Two thin ball bearings carry a standing ring round a spinning chuck; a piece between their outer rings must space them, lock them to the ring and let grease in.
- Bearing outer rings: 146 mm outside, side faces from 141 mm outward, 8 mm apart.
- Housing bore: 146.02 mm.
- Seven plugs, equally spaced, come in through the housing at mid-width. Their 5 mm round points end on a 142 mm diameter and must hold the piece endways.
- Grease enters through the housing at mid-width, at two places between plugs. It must reach the bearings whichever way round the piece is fitted.
- A collar of 137 mm turns inside.
- Loads are only those of hoses and handling. 1,000 a year.

The bearings sit square only if this ring's faces are parallel, so it is turned from C45 tube and faced to 8 mm. It is 145.94 mm outside, an easy slide in the housing, and 138 mm inside, 0.5 mm clear of the turning collar.

One groove does two jobs. At 5.1 mm wide and 142 mm across its floor, it takes the plug points with 0.1 mm of end play and leads grease to the holes through the ring.

The points also divide it into seven closed lengths, each about 47.4° long. Seven grease holes at the plugs' own pitch could all end up under the points. Eight 3 mm holes lie 45° apart, so every length has one, however the ring is turned.

The model, in build123d:

```python
"""Bearing spacer."""

from math import cos, radians, sin
from build123d import *

EDGE_BREAK = 0.3
SLIP = 0.06  # play of turned spigots
CLIP_PLAY = 0.1
LOCKS = 7
DOG_D = 5
BEARING_D = 146
SPACER_W, SPACER_BORE, SPACER_GROOVE_D, GREASE_D = 8, 138, 142, 3
GREASE_HOLES = LOCKS + 1  # the dog points part the spacer's groove; however the spacer lies, each part has a hole
UP = Vector(0, 0, 1)


def polar(r, angle, z=0):
    return Vector(r * cos(radians(angle)), r * sin(radians(angle)), z)


def radial(r, angle, z):
    """A place on the ring's side, with its z pointing outward."""
    return Plane(polar(r, angle, z), x_dir=UP, z_dir=polar(1, angle)).location


def outline(points, plane=Plane.XZ):
    with BuildSketch(plane) as sketch:
        with BuildLine():
            Polyline(*points, close=True)
        make_face()
    return sketch.sketch


def groove(r, floor, z0, z1):
    """Corners of a square groove in a turned face of radius r."""
    return [(r, z0), (floor, z0), (floor, z1), (r, z1)]


INSERT_R = (BEARING_D - SLIP) / 2
SPACER_GROOVE = groove(INSERT_R, SPACER_GROOVE_D / 2, (SPACER_W - DOG_D - CLIP_PLAY) / 2, (SPACER_W + DOG_D + CLIP_PLAY) / 2)

with BuildPart() as spacer:
    revolve(outline([(INSERT_R - EDGE_BREAK, 0), (INSERT_R, EDGE_BREAK), *SPACER_GROOVE, (INSERT_R, SPACER_W - EDGE_BREAK), (INSERT_R - EDGE_BREAK, SPACER_W), (SPACER_BORE / 2, SPACER_W), (SPACER_BORE / 2, 0)]), Axis.Z)
    with Locations(*[radial(SPACER_GROOVE_D / 2, k * 360 / GREASE_HOLES, SPACER_W / 2) for k in range(GREASE_HOLES)]):
        Hole(GREASE_D / 2, INSERT_R - SPACER_BORE / 2)

result = spacer.part
```
